In a six-crystal vacuum sensor head, one fixed contact must pick up the signal from whichever crystal is in use, pressing with about 1 N on a 9 mm button. With the origin at the centre of that button's top, x toward the oncoming buttons and y toward the carousel's axis 26 mm away, an insulating block offers a flat face 3.5 mm up, from x = 10 to 21, with M2 threads at x = 13 and 18; earthed washers 4.4 mm across sit at (13, 6) and (18, 6), and the signal wire is soldered on at x = 25. The carousel advances 30° at a time and may settle back a little, and at one half step an earthed 3 mm pin, 25 mm from the axis and level with the buttons, must touch the contact too. It runs dry at up to 130 °C in a path under 1 ohm; yearly need, 200.

Buttons arrive from the clamped end, so the leaf trails in their direction of travel and cannot be caught and buckled. From the block it slopes down 3.3 mm over 8.4 mm, a 21° ramp that the buttons lift gently. A short flat makes contact at the centre. Beyond it the toe rises 1.6 mm, so a button that settles back slides under it.

Hardened beryllium copper, gold plated, gives spring and a clean dry contact. At 0.2 × 4.5 mm over a free length of 10 mm, the rate is 3 × 128,000 × 0.003 / 10³ = 1.2 N/mm. The leaf is shown at working height and needs about 0.9 mm of preset for 1 N. Bending stress at the block is then 10 N·mm / 0.03 mm³, about 330 MPa.

The width reaches the earthing pin, yet stays about 1.5 mm from the earthed washers. Two 2.4 mm holes stop the leaf turning, and a 4 mm tail beyond the block takes the solder. It is laser cut and bent, without a press tool.

The model, in CadQuery:

```python
"""Wiper. x and y start at the button's centre; z = 0 is the middle of the clamped strip, 3.4 mm above the button's top."""

import cadquery as cq

CLEAR = {2: 2.4, 3: 3.4}
LEAF_R = 0.5  # bend radius of the leaf springs
WHEEL_Z = 10
WHEEL_T = 8.5
WHEEL_TOP = WHEEL_Z + WHEEL_T
RETAINER_UP = 5.8
BUTTON_H = 2.7
BUTTON_TOP = WHEEL_TOP + RETAINER_UP + BUTTON_H
BRIDGE_Z = 35.7
INSULATOR_SIZE = (11, 12, 5.2)
WIPER_SCREWS = [(13, 0), (18, 0)]
WIPER_T, WIPER_W = 0.2, 4.5
WIPER_Z = BRIDGE_Z - INSULATOR_SIZE[2] - WIPER_T / 2
WIPER_DROP = WIPER_Z - WIPER_T / 2 - BUTTON_TOP
WIPER_PATH = [(-7.5, 1.6 - WIPER_DROP), (-1, -WIPER_DROP), (1, -WIPER_DROP), (9.4, 0), (25, 0)]


def bore(d, z0, z1, places=((0, 0),)):
    return (
        cq.Workplane("XY", origin=(0, 0, z0))
        .pushPoints(places)
        .circle(d / 2)
        .extrude(z1 - z0)
    )


def leaf(path, thickness, width):
    """A bent strip whose middle follows a path of (x, z)."""
    middle = cq.Wire.makePolygon([cq.Vector(x, 0, z) for x, z in path])
    middle = middle.fillet(LEAF_R + thickness / 2)
    (x0, z0), (x1, z1) = path[:2]
    start = cq.Plane(origin=(x0, 0, z0), xDir=(0, 1, 0), normal=(x1 - x0, 0, z1 - z0))
    return cq.Workplane(start).rect(width, thickness).sweep(middle)


wiper = leaf(WIPER_PATH, WIPER_T, WIPER_W).cut(bore(CLEAR[2], -1, 1, WIPER_SCREWS))

result = wiper
```
